Joins a reducer's output to a robot's forearm and lets cables through its middle.

- Datum: the reducer's output face, forward positive. The output is 54 mm across, with twelve M3 threads on a 40 mm circle. The fixed case round it ends at -3 mm. Inside it a 24.3 mm tube spins and stands out by 1 mm.
- A lip seal runs on 58 mm from 13 to 21 mm; a bearing of 60 mm bore sits from 24 to 34 mm.
- A fixed cap ends at 35 mm and is 108 mm across.
- The forearm's face is at 49 mm. It has a spigot of 59.96 x 4 mm, a 5 mm dowel standing out 5 mm at a radius of 43 mm, and six M5 screws at a radius of 44 mm: three on each side, 42° apart, the middle one 90° from the dowel.
- A cable liner needs a 17 mm seat, 8 mm long.
- Torque 43 N m at peak, bending 160 N m.
- 300 a year.

Seal track, bearing seat and forearm pilot must run true to each other, so I turn them in one chucking, from C45. The steel alone, at about 200 HB, is soft for a lip seal, which wants 45 HRC. So the nickel must be chemical nickel: at about 500 HV, or 49 HRC, it gives a hard-wearing track, and it keeps rust off.

At the back a 2 mm deep recess centres the part on the 54 mm output. A 10 mm web takes the twelve screws. They go in from the front through a 48 mm bore, which just passes their heads. A 28 mm relief clears the spinning tube, and the web's 17 mm hole seats the liner.

The bearing seat is 60.01 mm, so the ring sits tight, against a 65 mm shoulder. The front flange is 104 mm across and 12 mm thick, tapped through for the M5 screws, and clears the cap by 2 mm. The forearm's dowel enters a radial slot: the pilot centres and the dowel only clocks.

The thinnest tube, 58 over 48 mm, sees 160,000 / 10,170 = 16 MPa.

CAD program (CadQuery, mm):

```python
"""Roll spindle, about z, forward up; the reducer's output face is at z = 82."""

import math
import cadquery as cq


def polar(radius, angle):
    return radius * math.cos(math.radians(angle)), radius * math.sin(math.radians(angle))


SLOT_ROOM = 0.5
CLEAR = {3: 3.4, 4: 4.5, 5: 5.5, 6: 6.6, 8: 9, 10: 11, 12: 13.5, 16: 18}
HOLLOW_OUTPUT = 54
HOLLOW_FACE = 20
HOLLOW_OUTPUT_PCD = 40
SUPPORT_BEARING = (60, 78, 10)
BEARING_GRIP = 0.01
ROLL_SEAT_X = 62
SPINDLE_FACE = 131
CAP_FRONT = 117
ROLL_SEAL, ROLL_BEARING_X = (58, 80, 8), 106
ROOT_BOLTS = [polar(44, side + a) for side in (0, 180) for a in (-42, 0, 42)]
ROOT_DOWEL = (0, 43)
ROOT_PILOT = 60
ROLL_OUTPUT_X = ROLL_SEAT_X + HOLLOW_FACE
EDGE = 0.5

start = ROLL_OUTPUT_X - 2
shoulder = ROLL_BEARING_X - 1
bearing_end = ROLL_BEARING_X + SUPPORT_BEARING[2]
flange = CAP_FRONT + 2
web_end = ROLL_OUTPUT_X + 10
pilot_floor = SPINDLE_FACE - 5

seal_r = ROLL_SEAL[0] / 2
bearing_r = (SUPPORT_BEARING[0] + BEARING_GRIP) / 2
output_r = HOLLOW_OUTPUT / 2
pilot_r = ROOT_PILOT / 2

# (radius, level), with the outer corners chamfered
outside = [
    (seal_r - EDGE, start), (seal_r, start + EDGE), (seal_r, shoulder),
    (bearing_r - EDGE, shoulder), (bearing_r, shoulder + EDGE), (bearing_r, bearing_end),
    (32.5 - EDGE, bearing_end), (32.5, bearing_end + EDGE), (32.5, flange),
    (52 - EDGE, flange), (52, flange + EDGE), (52, SPINDLE_FACE - EDGE), (52 - EDGE, SPINDLE_FACE),
]
inside = [
    (output_r + EDGE, start), (output_r, start + EDGE), (output_r, ROLL_OUTPUT_X),
    (14 + EDGE, ROLL_OUTPUT_X), (14, ROLL_OUTPUT_X + EDGE), (14, ROLL_OUTPUT_X + 2),
    (8.5 + EDGE, ROLL_OUTPUT_X + 2), (8.5, ROLL_OUTPUT_X + 2 + EDGE), (8.5, web_end - EDGE), (8.5 + EDGE, web_end),
    (24, web_end), (24, pilot_floor - EDGE), (24 + EDGE, pilot_floor),
    (pilot_r, pilot_floor), (pilot_r, SPINDLE_FACE - EDGE), (pilot_r + EDGE, SPINDLE_FACE),
]

spindle = cq.Workplane("XZ").polyline(outside + inside[::-1]).close().revolve(360, (0, 0, 0), (0, 1, 0))

output_holes = (
    cq.Workplane("XY", origin=(0, 0, ROLL_OUTPUT_X))
    .polarArray(HOLLOW_OUTPUT_PCD / 2, 0, 360, 12)
    .circle(CLEAR[3] / 2)
    .extrude(web_end - ROLL_OUTPUT_X)
)
root_holes = (
    cq.Workplane("XY", origin=(0, 0, flange))
    .pushPoints(ROOT_BOLTS)
    .circle(5 / 2)
    .extrude(SPINDLE_FACE - flange)
)
# The seat of a dowel that only clocks: it points at the pilot, which centres.
dowel_slot = (
    cq.Workplane("XY", origin=(0, 0, SPINDLE_FACE - 6))
    .center(*ROOT_DOWEL)
    .slot2D(5 + 2 * SLOT_ROOM, 5, 90)
    .extrude(6)
)

result = spindle.cut(output_holes).cut(root_holes).cut(dowel_slot)
```
